Between the motor's worm and the axle of a small toy robot we need an intermediate gear. Datum is the plane across its shaft that holds the worm's axis.

The worm is acetal, single-start, module 0.3 mm, 20° pressure angle, 3.6 mm pitch diameter, and its axis passes 6.0 mm from the gear's shaft. The output gear is acetal too: 22 teeth, module 0.4 mm, 20°, profile shift -0.3, at 6.2 mm centres, lying from 4.8 to 7.1 mm. The shaft is a fixed steel pin, 1.2 mm across. Housing faces at -1.0 and 7.2 mm limit the gear endways.

The worm turns at up to 20,000 rpm. A clutch further on slips at no more than 12 mN m on the output gear. Grease is applied once, for life. Quantity: 200,000 a year.

The centres settle the teeth. A 6.0 mm distance less 1.8 for the worm leaves 4.2 mm of radius, so 28 teeth of module 0.3. At the other end, 2 × 6.2 / 0.4 = 31 teeth in all leaves 9 for the pinion.

Both sets are moulded as one piece, so no press fit has to carry torque. PA6 runs on two acetal partners, a pair that wears less than acetal on itself. The worm wheel's teeth are straight, so the tool opens without turning.

Nine teeth would be thin at the root, so the pinion is shifted by +0.3. That matches its partner and leaves 0.77 mm of plastic over the bore. At the clutch's limit a tooth carries 12 / 4.4 = 2.7 N over 2.3 mm of width.

The bore is 1.3 mm on the 1.2 mm pin. The gear spans -0.9 to 7.1 mm, which leaves 0.1 mm at each end.

The part in build123d (millimetres):

```python
"""Compound gear."""

import math
from build123d import *

ON_STEEL = 0.1
LEAD_IN = 0.3
SIDES = (1, -1)  # the two flanks of a tooth
WORM_MODULE, MODULE, PRESSURE, BACKLASH = 0.3, 0.4, 20, 0.06
WORM_WHEEL_TEETH = 28
PINION_TEETH = 9
SHIFT = 0.3
WORM_WHEEL_W = 1.8
GEAR_PIN_D = 1.2
AXLE_GEAR_X, AXLE_GEAR_W = 4.8, 2.3


def polar(r, angle):
    return r * math.cos(math.radians(angle)), r * math.sin(math.radians(angle))


def lead_in(d, z, way, size=LEAD_IN):
    """The chamfer at the mouth z of a bore on Z that runs on that way."""
    return Solid.make_cone(d / 2 + size, d / 2 - 0.05, size + 0.05, Plane((0, 0, z), z_dir=(0, 0, way)))


def gear_outline(module, teeth, shift=0.0, turn=0.0):
    """Involute teeth; the middle of the first lies at the angle turn."""
    pitch = module * teeth / 2
    base = pitch * math.cos(math.radians(PRESSURE))
    root, tip = pitch + module * (shift - 1.25), pitch + module * (1 + shift)
    involute = lambda r: math.tan(math.acos(base / r)) - math.acos(base / r)
    thick = module * (math.pi / 2 + 2 * shift * math.tan(math.radians(PRESSURE))) - BACKLASH / 2
    half = lambda r: math.degrees(thick / (2 * pitch) + involute(pitch) - involute(max(r, base)))
    start = max(base, root)
    radii = [start + (tip - start) * f for f in (0, 0.2, 0.55, 1)]
    with BuildSketch() as gear:
        with BuildLine():
            for k in range(teeth):
                mid, step = turn + 360 * k / teeth, 360 / teeth
                for way in SIDES:
                    Spline(*[polar(r, mid + way * half(r)) for r in radii])
                    if start > root:
                        Line(polar(root, mid + way * half(root)), polar(start, mid + way * half(start)))
                ThreePointArc(polar(tip, mid - half(tip)), polar(tip, mid), polar(tip, mid + half(tip)))
                ThreePointArc(polar(root, mid + half(root)), polar(root, mid + step / 2), polar(root, mid + step - half(root)))
        make_face()
    return gear.sketch


end, bore = AXLE_GEAR_X + AXLE_GEAR_W, GEAR_PIN_D + ON_STEEL
with BuildPart() as gear:
    extrude(gear_outline(WORM_MODULE, WORM_WHEEL_TEETH), amount=WORM_WHEEL_W / 2, both=True)
    extrude(gear_outline(MODULE, PINION_TEETH, SHIFT), amount=end, dir=(0, 0, 1))
    Cylinder(bore / 2, 20, mode=Mode.SUBTRACT)
    add(lead_in(bore, end, -1), mode=Mode.SUBTRACT)

result = gear.part
```
